- A cross member between the two towers of a standing trainer. A pair of them, 120 mm apart in height, carries the user's seat.
- Datum: the machine's centre plane and the vertical plane of the mounting plates. The ends are joined to these plates 357 mm to each side.
- The seat bracket's flat face lies 127 mm in front of that plane and bears on the rail's rear. It is held by four M6 bolts, ±31 mm across and ±7 mm in height from the rail's middle.
- The user's shin pads can reach 115 mm in front of the plane.
- With 1,000 N on the seat, the bracket pushes or pulls each rail with 6.2 kN, fore and aft, and bears down with 500 N.
- Make 400 a year.

The shin pads rule out a straight bar at the mounting plane, so the rail is a U. Its ends run forward, and its cross piece has its rear face 127 mm out, where the bracket sits. One square tube with two bends of 70 mm radius does this without corner welds.

The fore-and-aft force decides the wall. If the corners hold the cross piece stiffly, each half of the 6.2 kN bends it at the bolts by 3.1 kN × 326² / 714 = 460 N·m. The weakest section is there, through two 6.6 mm holes in the front wall and two in the rear. A 30 × 30 × 3 mm tube has 1.48 cm³ left, so it sees about 311 MPa, and somewhat more as the corners give. With a 2 mm wall it would be 1.17 cm³ and 393 MPa, above the 355 MPa yield of S355. The margin is thin, so a load test must confirm it.

The bolt holes are drilled after welding, so that they line up with the bracket.

The model, in CadQuery:

```python
"""Rail."""

import cadquery as cq

WALL, CORNER = 2, 3  # wall and outer corner of the lighter box tubes; the corner grows with the wall, to 4.5 here
CLEAR = {3: 3.4, 4: 4.5, 6: 6.6, 8: 9, 10: 11}  # clearance holes by thread
TRACK = 357  # middle of each tower from the centre plane
TOWER_HALF = 118
RAIL, RAIL_X, RAIL_R = 30, -268, 70
RAIL_WALL = 3  # the rails carry the seat's whole moment
MOUNT_T = 8
MOUNT_X = -TOWER_HALF - MOUNT_T  # the mounting plane, from the towers' middle, with +x to the rear; the rail itself is drawn from this plane
BRACKET_Y, BRACKET_DZ = 31, 7
BRACKET_X = RAIL_X + RAIL / 2


def bent(size, corner, path):
    """Solid square bar with rounded corners, bent along a path that starts at the rail's -y end."""
    section = cq.Sketch().rect(size, size).vertices().fillet(corner)
    return cq.Workplane("YZ", origin=(0, -TRACK, 0)).placeSketch(section).sweep(path)


x = RAIL_X - MOUNT_X
rail_line = (
    cq.Workplane("XY")
    .moveTo(0, -TRACK)
    .lineTo(x + RAIL_R, -TRACK)
    .tangentArcPoint((x, -TRACK + RAIL_R), relative=False)
    .lineTo(x, TRACK - RAIL_R)
    .tangentArcPoint((x + RAIL_R, TRACK), relative=False)
    .lineTo(0, TRACK)
    .wire()
    .val()
)

corner = CORNER * RAIL_WALL / WALL
rail = bent(RAIL, corner, rail_line).cut(
    bent(RAIL - 2 * RAIL_WALL, corner - RAIL_WALL, rail_line)
)

holes = (
    cq.Workplane("YZ", origin=(BRACKET_X - MOUNT_X, 0, 0))
    .rarray(2 * BRACKET_Y, 2 * BRACKET_DZ, 2, 2)
    .circle(CLEAR[6] / 2)
    .extrude(-RAIL)
)

result = rail.cut(holes)
```
